An air pipe turns in the tail of our sewer crawler, between two O-rings. Between them we need a part that guides the pipe and lets out any air that leaks past the first O-ring, before it reaches the second and the electronics.

The pipe's ground end is 9.92 mm across; it turns up to 250° each way at 4 rpm and carries 7 bar. The gland is a 13.4 mm bore, split at its middle by the joint between two metal blocks. It is 5.7 deep in each block, and each end needs 2.7 mm for its O-ring. At the joint, a slot 3 mm high and 1.5 deep leads sideways to the outside. Nobody will set the part's angle when fitting it. The air may carry moisture. We make 25 a year.

What remains between the O-rings is 11.4 − 2 × 2.7 = 6 mm, so the ring is 6 long. It keeps both O-rings in place and is itself trapped by the two blocks, without any fastening.

Phosphor bronze runs well on a slow steel pipe, even wet, and the ring is turned off the bar. The bore is 10.0 mm, 0.08 over the pipe, and both its ends are chamfered 0.3. The outside is 13.36, an easy slide into the gland.

Leaking air creeps along the pipe, so it needs a way outward. A 1.5 mm cross hole goes through both walls into an outer groove 2 wide and about 0.5 deep. The groove lies in the middle, over the joint, and runs all the way round. It therefore meets the vent slot however the ring is turned.

CAD program (build123d, mm):

```python
"""Lantern ring. Guides the air pipe between its two O-rings, and vents the gap"""

from math import cos, radians, sin
from build123d import *

UP = (0, 0, 1)
SLIP = 0.04
PIPE_D = 10
PIPE_GLAND = 13.4
LANTERN_L = 6
LANTERN_HOLE = 1.5


def polar(radius, angle):
    return radius * cos(radians(angle)), radius * sin(radians(angle))


def section(*corners):
    """Half of a turned piece through the corners (diameter, z); a third number chamfers that corner."""
    points = []
    for before, corner, after in zip(corners[-1:] + corners, corners, corners[1:] + corners[:1]):
        here = Vector(corner[0] / 2, 0, corner[1])
        if len(corner) == 2:
            points.append(here)
        else:
            points += [here + (Vector(other[0] / 2, 0, other[1]) - here).normalized() * corner[2] for other in (before, after)]
    return Face(Wire.make_polygon(points))


def bored(d, depth, lead=0):
    """A hole with a flat floor, and a lead-in at its mouth."""
    mouth = [(d + 2 * lead, 0), (d, -lead)] if lead else [(d, 0)]
    add(Solid.revolve(section((0, 0), *mouth, (d, -depth), (0, -depth)), 360, Axis.Z), mode=Mode.SUBTRACT)


def groove(d, root, z, width):
    """The corners of a groove in a section."""
    return (d, z), (root, z), (root, z + width), (d, z + width)


def radial(radius, angle, z):
    """A place on a drum about Z that looks outward, at an angle from its top."""
    return Plane(origin=(*polar(radius, 90 + angle), z), x_dir=UP, z_dir=(*polar(1, 90 + angle), 0)).location


half = LANTERN_L / 2
with BuildPart() as ring:
    revolve(section((PIPE_D, -half, 0.3), (PIPE_GLAND - SLIP, -half), *groove(PIPE_GLAND - SLIP, PIPE_GLAND - 1, -1, 2), (PIPE_GLAND - SLIP, half), (PIPE_D, half, 0.3)), Axis.Z)
    with Locations(radial(PIPE_GLAND / 2, 90, 0)):
        bored(LANTERN_HOLE, PIPE_GLAND)

result = ring.part
```
